Hood over the drive and mains wiring of a bench bag sealer. In mm: x from the middle, y back from the front plate's face, z from the bench.
- Front plate (back face y 4) and rear cover (front face y 146.8) have 4.5 holes at (x,z) (±270,23) (±270,143.5) (±270,264) (±90,264).
- Floor pan, joined permanently: 558 wide, underside z 10; its front and rear flanges end at x ±263.5.
- Control panel on top, z 275: skirt 237 x 105 about (138,73); M3 screws from below at x 38/138/238, y 15/131.
- Handle in each end: body 112 x 31.5 about y 76, z 208, lifting 147 N.
- Left end, (y,z): inlet 27.1 x 31.6 at (100,48); breaker 35.6 x 45 at (100,125), M4 strap screws at (100±29,125).
- Right end: rating plate, 3 mm rivets at (78±43.5,153±20.5).
- An M4 screw tip emerges behind the plate at (270,210).
- 3,000 yearly.

The hood must close three sides and give both open faces something to screw to. I bend it from one 2 mm DC01 sheet, punched flat and powder coated afterwards, so the top and both ends have no seam.

Lips 17 mm wide turn inward round both openings. They stiffen the edges and carry eight M4 threads at each opening. Plain 2 mm sheet would give only 2 mm of thread, so each hole is drawn inward to a collar 3.5 mm high. That is more than the 3.2 mm of an M4 nut, and the plate and cover need no loose nuts. The top lips stop 0.5 mm short of the side lips, which leaves the corners free to bend.

The ends' inner faces lie 558 mm apart and meet the floor pan's flanges for spot welding. The panel's opening is 238 x 106, 0.5 mm clear of the skirt all round. The handle openings are 114 x 33, and their upper edges take the 147 N lift. A 5.5 mm hole in the front lip clears the screw tip.

The model, in FreeCAD:

```python
"""Housing."""

import FreeCAD as App
import Part
from FreeCAD import Vector

CLEAR_M3 = 3.4
CLEAR_M4 = 4.5
CLEAR_M5 = 5.5
M4 = 4
RIVET_HOLE = 3.1
COLLAR_H = {3: 1.3, 4: 1.5}  # drawn from 2 mm sheet, a collar has more thread than a nut
HALF, DEPTH, TOP, SOLE_Z = 281, 148, 275, 10
SHEET = 2
COVER_T = 1.2
PLATE_T = 4
LIP = 17
BACK = DEPTH - COVER_T
RIM_X = 270
RIM_LOW = 23
RIM_HIGH = 264
RIM_SCREWS = [(x, z) for z in (RIM_LOW, RIM_HIGH) for x in (-RIM_X, -90, 90, RIM_X)] + [(s * RIM_X, (RIM_LOW + RIM_HIGH) / 2) for s in (-1, 1)]
HANDLE_Y = 76
HANDLE_Z = 208
HANDLE_BOSS = 53
GRIP_H = 26.5
HANDLE_WALL = 2.5
TAG_Y = 78
TAG_Z = 153
TAG_L = 96
TAG_H = 50
TAG_RIVETS = [(a * (TAG_L / 2 - 4.5), b * (TAG_H / 2 - 4.5)) for a in (-1, 1) for b in (-1, 1)]
FEED_SCREWS = [(256, 210), (RIM_X, 210)]
PANEL_X = 138
PANEL_Y = 73
PANEL_L = 258
PANEL_W = 126
PANEL_RIM = 10
PANEL_SCREWS = [(x, s * (PANEL_W - PANEL_RIM) / 2) for x in (-100, 0, 100) for s in (-1, 1)]  # from below
INLET = (100, 48)
INLET_HOLE = (27.5, 32)
BREAKER = (100, 125)
BREAKER_HOLE = (36, 46)
STRAP_HOLES = (-29, 29)


def around(centre, offsets):
    return [(centre[0] + a, centre[1] + b) for a, b in offsets]


FLAT = App.Placement()
FRONT = App.Placement(Vector(0, 0, 0), App.Rotation(Vector(1, 0, 0), 90))  # x, z and -y
SIDE = App.Placement(Vector(0, 0, 0), App.Rotation(Vector(1, 1, 1), 120))  # y, z and x


def arc(centre, u, v, r):
    """A quarter of a circle from direction u to direction v."""
    return Part.Arc(centre + u * r, centre + (u + v).normalize() * r, centre + v * r).toShape()


def fold(points, t, start, end, plane=FLAT):
    """A sheet channel inside a line of four points; every bend has an inside radius of t."""
    a, b, c, d = [Vector(x, y, start) for x, y in points]
    u, v = (b - a).normalize(), (c - b).normalize()
    m = b + (v - u) * (2 * t)  # centres of the bends
    n = c - (u + v) * (2 * t)
    section = Part.Wire([
        Part.makeLine(a, m - v * (2 * t)),
        arc(m, v * -1, u, 2 * t),
        Part.makeLine(m + u * (2 * t), n + u * (2 * t)),
        arc(n, u, v, 2 * t),
        Part.makeLine(n + v * (2 * t), d),
        Part.makeLine(d, d - v * t),
        Part.makeLine(d - v * t, n + v * t),
        arc(n, v, u, t),
        Part.makeLine(n + u * t, m + u * t),
        arc(m, u, v * -1, t),
        Part.makeLine(m - v * t, a + v * t),
        Part.makeLine(a + v * t, a),
    ])
    return Part.Face(section).extrude(Vector(0, 0, end - start)).transformed(plane.toMatrix())


def oblong(length, width, at, start, end, plane=FLAT):
    corner = Vector(at[0] - length / 2, at[1] - width / 2, start)
    return Part.makeBox(length, width, end - start, corner).transformed(plane.toMatrix())


def cylinders(places, d, start, end, plane=FLAT):
    return [
        Part.makeCylinder(d / 2, abs(end - start), Vector(a, b, min(start, end))).transformed(plane.toMatrix())
        for a, b in places
    ]


bend = 2 * SHEET
sheets = [
    fold([(HALF, SOLE_Z), (HALF, TOP), (-HALF, TOP), (-HALF, SOLE_Z)], SHEET, -BACK + bend, -PLATE_T - bend, FRONT),
    fold([(BACK, TOP - LIP), (BACK, TOP), (PLATE_T, TOP), (PLATE_T, TOP - LIP)], SHEET, LIP + 0.5 - HALF, HALF - LIP - 0.5, SIDE),
]
for s in (-1, 1):
    sheets.append(fold([(s * (HALF - LIP), PLATE_T), (s * HALF, PLATE_T), (s * HALF, BACK), (s * (HALF - LIP), BACK)], SHEET, SOLE_Z, TOP - bend - 0.5))

# Tapped holes in a sheet, which are drawn out to collars on its far side
collars, holes = [], []
tapped = [(x, z) for x, z in RIM_SCREWS if z > RIM_LOW or abs(x) == RIM_X]
for y, way in ((PLATE_T, -1), (BACK, 1)):
    end = -y + way * (SHEET + COLLAR_H[M4])
    collars += cylinders(tapped, M4 + SHEET, -y, end, FRONT)
    holes += cylinders(tapped, M4, -y, end, FRONT)

holes += cylinders(FEED_SCREWS[1:], CLEAR_M5, 0, -PLATE_T - SHEET, FRONT)  # room for a screw's tip
holes.append(oblong(PANEL_L - 2 * PANEL_RIM, PANEL_W - 2 * PANEL_RIM, (PANEL_X, PANEL_Y), TOP - SHEET, TOP))
holes += cylinders(around((PANEL_X, PANEL_Y), PANEL_SCREWS), CLEAR_M3, TOP - SHEET, TOP)
holes.append(oblong(2 * HANDLE_BOSS + 8, GRIP_H + 2 * HANDLE_WALL + 1.5, (HANDLE_Y, HANDLE_Z), -HALF, HALF, SIDE))
holes += cylinders(around((TAG_Y, TAG_Z), TAG_RIVETS), RIVET_HOLE, HALF - SHEET, HALF, SIDE)
holes.append(oblong(*INLET_HOLE, INLET, -HALF, SHEET - HALF, SIDE))  # IEC 60320 C14 inlet with fuse
holes.append(oblong(*BREAKER_HOLE, BREAKER, -HALF, SHEET - HALF, SIDE))
holes += cylinders([(BREAKER[0] + y, BREAKER[1]) for y in STRAP_HOLES], CLEAR_M4, -HALF, SHEET - HALF, SIDE)

part = sheets[0].fuse(sheets[1:] + collars).removeSplitter()
result = part.cut(holes).removeSplitter()
Part.show(result)
```
